- Hand-tightened nut that holds a drone's removable arm in its socket. It must stay on the arm when undone.
- Datum: the body's end face, z = 0, outward along the arm.
- Socket: male stub trapezoidal thread, 58 × 1.5 mm, from z = 10 to 16. A rubber ring of 2 mm cord lies at z = 1.2 to 4 in a groove 55 mm across.
- Arm: a shoulder 56 mm across, its back at z = 18.5; then a neck of 51.7 mm; from z = 28 the arm's skin, 56 mm.
- A sprung leaf on the arm, 3 mm wide at its tip, reaches in to z = 27. Its outer face stands at radius 29.8 mm, or 28.5 mm when pressed. It must block loosening and let the nut tighten.
- About 3 N m by hand. The arm's bending is taken by the socket's fit.
- Dirt and rain; daily use. 1,800 a year.

The nut only has to pull a shoulder home, so it can be thin. I turn it from thick 6061-T6 tube, 62 mm across and 29 mm long, and anodise it for wear.

An inner flange, 2 mm thick with a 52.2 mm bore, presses on the shoulder's back. The bore passes the neck but not the shoulder or the arm's skin, so the nut is captive. The flange's back, at z = 20.5, meets the leaf's tip after 6.5 mm, or 4.3 turns, before it gets to the arm's skin. The nut's full thread begins at z = 10.3, so it leaves the socket's after 5.7 mm, or 3.8 turns: four turns undo it. Once the threads have parted it spins freely, so further turns don't drive it into the leaf, which is still 0.8 mm away. The thread has 0.3 mm of play on the diameter, to bear dirt.

The lip in front has a bore of 58.6 mm. Over the 55 mm groove that leaves 1.8 mm for the 2 mm cord, a squeeze of 10 %, which keeps dirt out with little drag.

The skirt behind covers the leaf's tip. Its last 2.8 mm carry 18 broached teeth, 1 mm high, with one steep flank and one ramp. A relief behind them gives the broach room to run out, and leaves a 1 mm wall.

The part in CadQuery (millimetres):

```python
"""Collar."""

import math
import cadquery as cq

COLLAR_D, COLLAR_L, COLLAR_GAP, COLLAR_EDGE = 62, 29, 0.3, 0.5
THREAD_D = 58
THREAD_PITCH = 1.5
THREAD_ANGLE = 30
THREAD_DEPTH, THREAD_TIP, THREAD_PLAY, THREAD_LASH = 0.7, 0.6, 0.3, 0.06  # play on the diameter; lash: taken up when tight
LIP_D = 58.6
THREAD_FROM = 10
THREAD_RUN_OUT = 1.2
NOSE_Z = 16
FLANGE_Z = 18.5
FLANGE_T = 2
FLANGE_BORE = 52.2
SKIRT_D, SKIRT_RELIEF_D, TEETH, TEETH_L, TOOTH_H = 57.8, 60, 18, 2.8, 1  # a ratchet in the collar's skirt
TOOTH_GAP, TOOTH_RAMP = (-3.2, 3.8), 10  # degrees
LEAD_IN = 0.4
THREAD_ROOT_D = THREAD_D - 2 * THREAD_DEPTH
NUT_BORE, NUT_ROOT_D = THREAD_ROOT_D + THREAD_PLAY, THREAD_D + THREAD_PLAY
SOCKET_GROOVE_Z = THREAD_FROM - THREAD_RUN_OUT  # where each groove begins, on +x
COLLAR_GROOVE_Z = SOCKET_GROOVE_Z - THREAD_PITCH / 2 + THREAD_LASH


def tan(degrees):
    return math.tan(math.radians(degrees))


def turned(points):
    """A piece of revolution about z from its half section, (diameter, z)."""
    return cq.Workplane("XZ").polyline([(d / 2, z) for d, z in points]).close().revolve(360, (0, 0, 0), (0, 1, 0))


def thread_groove(root_d, mouth_d, start, turns):
    """The turns of a right-handed groove, which reaches a little past the face that it is cut in."""
    depth = 1.4 * (mouth_d - root_d) / 2
    flare = abs(depth) * tan(THREAD_ANGLE / 2)
    helix = cq.Workplane(obj=cq.Wire.makeHelix(THREAD_PITCH, THREAD_PITCH, root_d / 2))
    half = [(root_d / 2, THREAD_TIP / 2), (root_d / 2 + depth, THREAD_TIP / 2 + flare)]
    groove = cq.Workplane("XZ").polyline(half + [(r, -z) for r, z in half[::-1]]).close().sweep(helix, isFrenet=True)
    return [groove.translate((0, 0, start + k * THREAD_PITCH)) for k in range(turns)]


def collar_sections():
    """Outside and inside, from the lip outward: diameter, z."""
    c, e, end = LEAD_IN, COLLAR_EDGE, COLLAR_GAP + COLLAR_L
    outside = [(COLLAR_D - 2 * e, COLLAR_GAP), (COLLAR_D, COLLAR_GAP + e), (COLLAR_D, end - e), (COLLAR_D - 2 * e, end)]
    inside = [(LIP_D + 2 * c, COLLAR_GAP), (LIP_D, COLLAR_GAP + 1), (LIP_D, THREAD_FROM - 0.5), (NUT_BORE, THREAD_FROM + 0.3), (NUT_BORE, NOSE_Z - 0.5),
              (LIP_D, NOSE_Z - 0.5), (LIP_D, FLANGE_Z), (FLANGE_BORE, FLANGE_Z), (FLANGE_BORE, FLANGE_Z + FLANGE_T),
              (SKIRT_RELIEF_D, FLANGE_Z + FLANGE_T), (SKIRT_RELIEF_D, end - TEETH_L), (SKIRT_D, end - TEETH_L), (SKIRT_D, end)]
    return outside, inside


def ratchet():
    """The outline inside the teeth: their steep flanks meet the lock when the collar turns loose, their ramps click over it as it tightens."""
    tip, root = SKIRT_D / 2, SKIRT_D / 2 + TOOTH_H
    tooth = [(tip, TOOTH_GAP[0]), (root, TOOTH_GAP[0]), (root, TOOTH_GAP[1]), (tip, TOOTH_GAP[1] + TOOTH_RAMP)]
    polar = [(r, math.radians(a + k * 360 / TEETH)) for k in range(TEETH) for r, a in tooth]
    return [(r * math.cos(a), r * math.sin(a)) for r, a in polar]


outside, inside = collar_sections()
teeth = cq.Workplane("XY", origin=(0, 0, COLLAR_GAP + COLLAR_L)).polyline(ratchet()).close().extrude(-TEETH_L)
collar = turned(outside + inside[::-1]).cut(teeth)
for turn in thread_groove(NUT_ROOT_D, NUT_BORE, COLLAR_GROOVE_Z, 6):
    collar = collar.cut(turn)

result = collar
```
